- Carries a stabilised camera head, which hangs below it, on four rubber dampers.
- Datum: the pan axis, vertical.
- Dampers: below, 13 mm in diameter, on a 70 mm square, with M4 threads 6 mm deep.
- Pan motor: below, 52 mm in diameter, hollow. It has four M3 threads, 5.7 mm deep, on a 36 mm circle, on the square's diagonals.
- Slip ring: drops in from above. Its body is 12.5 mm in diameter; its flange is 24 mm across and 2.5 mm thick, with three M2 screws, 5 mm long, on an 18 mm circle.
- Load: about 1.2 kg hanging at 3 g, 35 N.
- Inside the nose, in damp air at times, and shaken by the engine.
- 100 a year.

Everything here seats flat, from above or from below, so a flat plate will do: aluminium, laser cut, with only the three M2 holes tapped afterwards.

The outline is an 86 mm square with 8 mm corners, which leaves 5.75 mm of metal outside each damper's screw hole. The centre hole of 13 mm lets the slip ring's body through.

The slip ring settles the thickness. Its flange takes half of the 5 mm screws, and the other 2.5 mm need thread in the plate itself. A sheet of 3.04 mm gives that without nuts above the turning motor. It also lets 8 mm screws reach 5 mm into both motor and dampers without touching bottom. The load of 35 N, spread over four corners, asks nothing more.

The part in CadQuery (millimetres):

```python
"""Turret plate."""

import cadquery as cq

PAN_PCD = 36
SLIP_RING_PCD = 18
DAMPER_PITCH = 70
TURRET_PLATE_T = 3.04

plate = (
    cq.Workplane("XY")
    .rect(DAMPER_PITCH + 16, DAMPER_PITCH + 16)
    .extrude(TURRET_PLATE_T)
    .edges("|Z")
    .fillet(8)
    .faces(">Z")
    .workplane(origin=(0, 0, 0))
    .hole(2 * 6.5)
    .rarray(DAMPER_PITCH, DAMPER_PITCH, 2, 2)
    .hole(2 * 2.25)
    .polarArray(PAN_PCD / 2, 45, 360, 4)
    .hole(2 * 1.7)
    .polarArray(SLIP_RING_PCD / 2, 0, 360, 3)
    .hole(2 * 1)  # M2
)

result = plate
```
